- One end of an open toothed belt is clamped in this part and so tied to a carriage.
- Datum: the back of the belt, which faces up.
- Belt: HTD 5M, 25 mm wide, 1.6 mm thick behind the teeth; teeth 2.1 mm high with 1.5 mm radius, 5 mm apart.
- A flat steel plate, 40 mm long, lies on the belt's back. Two M4 countersunk screws, 32 mm apart across the belt, come down through it.
- Side room: a channel 38.6 mm wide.
- Below: a rail passes 6.7 mm under the datum.
- Pull: 800 N plus belt pretension.
- Volume: 2,000 a year.

The belt must be held by its teeth, since friction alone would let it creep. Eight grooves fill the plate's 40 mm, so 800 N comes to 100 N a tooth, and every 100 N of pretension adds 12.5 N to that. A 3 mm ball mill cuts them to the tooth's own radius, in C45 flat bar.

Height is scarce. The jaw is 5.7 mm high, which leaves 1 mm over the rail and 2 mm of steel under the grooves. Steel also gives the M4 threads enough hold in that height.

The bed between the two cheeks is 25.4 mm wide, for a 25 mm belt. It is 1.4 mm deep where the belt's back is 1.6 mm thick, so the belt is squeezed by 0.2 mm when the plate meets the cheeks. The cheeks then stop the plate, and the squeeze does not depend on how hard the screws are turned. The jaw is 38 mm wide, to slide in its channel.

CAD program (FreeCAD, mm):

```python
"""Belt jaw. Eight grooves take the belt's teeth between two cheeks. The origin is on top, level with the belt's back."""

import math

import FreeCAD as App
import Part
from FreeCAD import Vector

BELT_PITCH = 5
BELT_W = 25
TOOTH_R, TOOTH_H, BELT_BACK, CORD_OFFSET = 1.5, 2.1, 1.6, 0.57
PULLEY_TEETH = 26
PITCH_R = PULLEY_TEETH * BELT_PITCH / (2 * math.pi)
PULLEY_R = PITCH_R - CORD_OFFSET
BELT_TOP = PULLEY_R + BELT_BACK
TUNNEL_Z = 16
JAW_TEETH, JAW_W, JAW_SCREW_X = 8, 38, 16
JAW_L = JAW_TEETH * BELT_PITCH
JAW_H, JAW_BED = BELT_TOP - TUNNEL_Z, BELT_W + 0.4
JAW_SQUEEZE = 0.2  # of the belt's back, once the plate lies on the jaw's cheeks


def hanging_box(length, width, height):
    return Part.makeBox(length, width, height, Vector(-length / 2, -width / 2, -height))


def tapped_hole(x, size, thread):
    return Part.makeCylinder(size / 2, thread, Vector(x, 0, -thread))


JAW_GROOVES = [(k - (JAW_TEETH - 1) / 2) * BELT_PITCH for k in range(JAW_TEETH)]

part = hanging_box(JAW_W, JAW_L, JAW_H)
part = part.cut(hanging_box(JAW_BED, JAW_L, BELT_BACK - JAW_SQUEEZE))

ball_z = -BELT_BACK - TOOTH_H + TOOTH_R
bottom = ball_z - TOOTH_R
x = BELT_W / 2
slot = Part.Wire([
    Part.LineSegment(Vector(-x, -TOOTH_R, bottom), Vector(x, -TOOTH_R, bottom)).toShape(),
    Part.Arc(Vector(x, -TOOTH_R, bottom), Vector(x + TOOTH_R, 0, bottom), Vector(x, TOOTH_R, bottom)).toShape(),
    Part.LineSegment(Vector(x, TOOTH_R, bottom), Vector(-x, TOOTH_R, bottom)).toShape(),
    Part.Arc(Vector(-x, TOOTH_R, bottom), Vector(-x - TOOTH_R, 0, bottom), Vector(-x, -TOOTH_R, bottom)).toShape(),
])
groove = Part.Face(slot).extrude(Vector(0, 0, TOOTH_R - ball_z))
groove = groove.makeFillet(TOOTH_R - 0.01, [e for e in groove.Edges if e.CenterOfMass.z < bottom + 0.01])
for y in JAW_GROOVES:
    part = part.cut(groove.translated(Vector(0, y, 0)))

for screw_x in (JAW_SCREW_X, -JAW_SCREW_X):
    part = part.cut(tapped_hole(screw_x, 4, JAW_H))

result = part
Part.show(result)
```
